House a motor controller that hangs under a drone's arm, in the propeller's downwash. It must stay dry under spray and hosing and shed its heat: 44 V, 16 A in hover, 43 A at peak.

Datum: middle of the cradle's floor, x towards the motor. The cradle is 46.6 mm wide inside and 124 mm long, with four 3.4 mm holes at x ±53, y ±14.5. The arm's underside is 23 mm above the floor.

The board is 96 × 31 × 1.6 mm, its corners cut off by 3 mm, with parts on one side; the other gives off the heat through a 0.5 mm pad. Its M3 screws are at (−14, 0) and (44, −4). Supply and signal leads come down from the arm at x −40, through a grommet whose 24 mm flange, when free, reaches down to 20.3 mm above the floor. Three phase leads are soldered at x 38.5, y −8, 0 and 8, and leave towards the motor through seals for 6 mm bores. 800 a year.

Heat decides the layout. The board hangs upside down, its bare side against the roof, and the case is 6061 so that the whole shell cools it. Three grooves, 1.5 mm wide and deep, run along each side for more surface.

The case is 114 × 40 × 20 mm, leaving 3.3 mm for air on each side in the cradle. Its pocket of 98 × 33 × 17 mm leaves a 3 mm roof. Shallow reliefs there clear the phase joints. The supply leads enter through a 15 mm hole, which the grommet's flange covers, squeezed by 0.7 mm. The board's two threads go right through the roof, so their screws are set with thread locker, which keeps the water out.

The end walls are 8 mm thick. The one towards the motor holds the three phase seals, and each has two M3 threads from below. Round each thread stands a 1 mm foot, so a 1.5 mm foam gasket under the rim is always squeezed by a third, however hard the screws are tightened.

It is milled from bar; 800 a year does not justify a casting die.

The part in CadQuery (millimetres):

```python
"""Controller case. Its rim is at z = 0, 1 mm above the cradle's floor."""

import cadquery as cq

PITCH = {3: 0.5, 4: 0.7, 5: 0.8, 6: 1}
TAP_DEEP = {3: 8, 4: 9.5, 5: 8.7}
CASE_L, CASE_W, CASE_H, CASE_R = 114, 40, 20, 4
CASE_POCKET, CASE_POCKET_R, CASE_SCREWS = (98, 33, 17), 4.5, (106, 29)
CASE_FINS, CASE_FIN_GAP, CASE_FIN_DEEP = (9, 12.5, 16), 1.5, 1.5
CASE_GAP = 1
CASE_FOOT_D = 5
CASE_FEED_X, CASE_FEED_HOLE, CASE_RELIEF = -40, 15, (7, 1.5)  # the reliefs clear the phases' solder joints
CASE_PHASE_Z, WIRE_SEAL_D = 5, 6  # each phase leaves the end wall through its own seal
ESC_SCREWS = [(-14, 0), (44, 4)]
ESC_PHASE = (38.5, 8)
UP = (True, True, False)


def grid(x, y):
    """The corners of a rectangle x by y."""
    return [(i * x / 2, j * y / 2) for i in (-1, 1) for j in (-1, 1)]


def bore(plane, points, d, depth):
    return plane.pushPoints(points).circle(d / 2).extrude(depth)


def tapped(plane, points, d, deep=None):
    """A blind thread, with its core hole drilled two pitches deeper."""
    deep = deep or TAP_DEEP[d]
    thread = bore(plane, points, d, deep)
    core = bore(plane, points, d - PITCH[d], deep + 2 * PITCH[d])
    return thread.union(core)


ROOF_TAPS = [(x, -y) for x, y in ESC_SCREWS]  # the board hangs upside down
PHASE_YS = [k * ESC_PHASE[1] for k in (-1, 0, 1)]
CASE_END_WALL = (CASE_L - CASE_POCKET[0]) / 2
PHASE_JOINTS = [(ESC_PHASE[0], y) for y in PHASE_YS]


def make_controller_case():
    case = cq.Workplane("XY").box(CASE_L, CASE_W, CASE_H, centered=UP).edges("|Z").fillet(CASE_R)
    feet = cq.Workplane("XY").pushPoints(grid(*CASE_SCREWS)).circle(CASE_FOOT_D / 2).extrude(-CASE_GAP)
    pocket = cq.Workplane("XY").box(*CASE_POCKET, centered=UP).edges("|Z").fillet(CASE_POCKET_R)
    fin_gaps = (
        cq.Workplane("YZ")
        .pushPoints([(s * CASE_W / 2, z + CASE_FIN_GAP / 2) for s in (-1, 1) for z in CASE_FINS])
        .rect(2 * CASE_FIN_DEEP, CASE_FIN_GAP)
        .extrude(CASE_L, both=True)
    )
    reliefs = bore(cq.Workplane("XY", origin=(0, 0, CASE_POCKET[2])), PHASE_JOINTS, *CASE_RELIEF)
    feed = bore(cq.Workplane("XY"), [(CASE_FEED_X, 0)], CASE_FEED_HOLE, 2 * CASE_H)
    phase_ways = bore(
        cq.Workplane("YZ", origin=(CASE_L / 2, 0, CASE_PHASE_Z)),
        [(y, 0) for y in PHASE_YS],
        WIRE_SEAL_D,
        -(CASE_END_WALL + 1),
    )
    screws = tapped(cq.Workplane("XY", origin=(0, 0, -CASE_GAP)), grid(*CASE_SCREWS), 3)
    roof_taps = bore(cq.Workplane("XY"), ROOF_TAPS, 3, 2 * CASE_H)  # tapped M3
    return (
        case.union(feet)
        .cut(pocket)
        .cut(fin_gaps)
        .cut(reliefs)
        .cut(feed)
        .cut(phase_ways)
        .cut(screws)
        .cut(roof_taps)
    )


result = make_controller_case()
```
